The control box of an outdoor machine is a bent tray of 2 mm sheet, open at both ends. Design the closure for the end where the emergency-stop cable comes in.

Seen from the end, with the origin at the tray's rear lower corner: the rear wall is 100 mm high; the floor runs 155 mm forward, then slopes up at 45 degrees over 50 mm; the front wall rises from there to the same 100 mm. The outer bends have a radius of 4 mm.

Inside, against this end, a bar that takes the lid's screws reaches down to 96 mm above the floor. The lid's sponge gasket presses on the end's top edge.

The stop button is outside the box, 100 mm ahead of the rear wall and 96 mm above the floor. Between box and button runs a frame tube, whose underside is 70 mm above the floor. Its cable needs an M20 gland, whose locknut is 26 mm across flats. Rain and hose water must stay out. 200 a year.

The joint has to be watertight, so the end is a flat plate welded on all along the tray's profile. It copies that profile: 205 × 100 mm, with the front lower corner cut off by 50 mm and the lower corners rounded to match the tray's 4 mm bends. That leaves an even seam to weld. The top edge is straight and level with the tray's rim, so the gasket meets one continuous edge.

I use 2 mm DC01, the same thickness as the tray, so that both edges melt evenly. The laser cuts outline and hole in one go.

The gland's hole is 20.2 mm, 100 mm from the rear wall, in line with the stop button as seen from above, so the cable needs no sideways bend. At 58 mm above the floor, the cable passes under the frame tube and then rises 38 mm to the button. The locknut's corners reach about 73 mm and stay 23 mm below the lid's bar.

The part in CadQuery (millimetres):

```python
"""Stop end."""

import cadquery as cq

BOX_L = 205
BOX_H = 100
BOX_T = 2
BOX_R = 2
BOX_SLOPE = 50
STOP_AT = (-100, 58)  # the stop cable's gland
GLAND_HOLE = 20.2


def make_box_end():
    return (
        cq.Workplane("XY")
        .polyline([(-BOX_L, BOX_H), (-BOX_L, BOX_SLOPE), (BOX_SLOPE - BOX_L, 0), (0, 0), (0, BOX_H)])
        .close()
        .extrude(BOX_T)
        .edges("|Z")
        .edges("not >Y")
        .fillet(BOX_R + BOX_T)
    )


result = (
    make_box_end()
    .faces(">Z")
    .workplane(origin=(0, 0, 0))
    .pushPoints([STOP_AT])
    .hole(GLAND_HOLE)
)
```
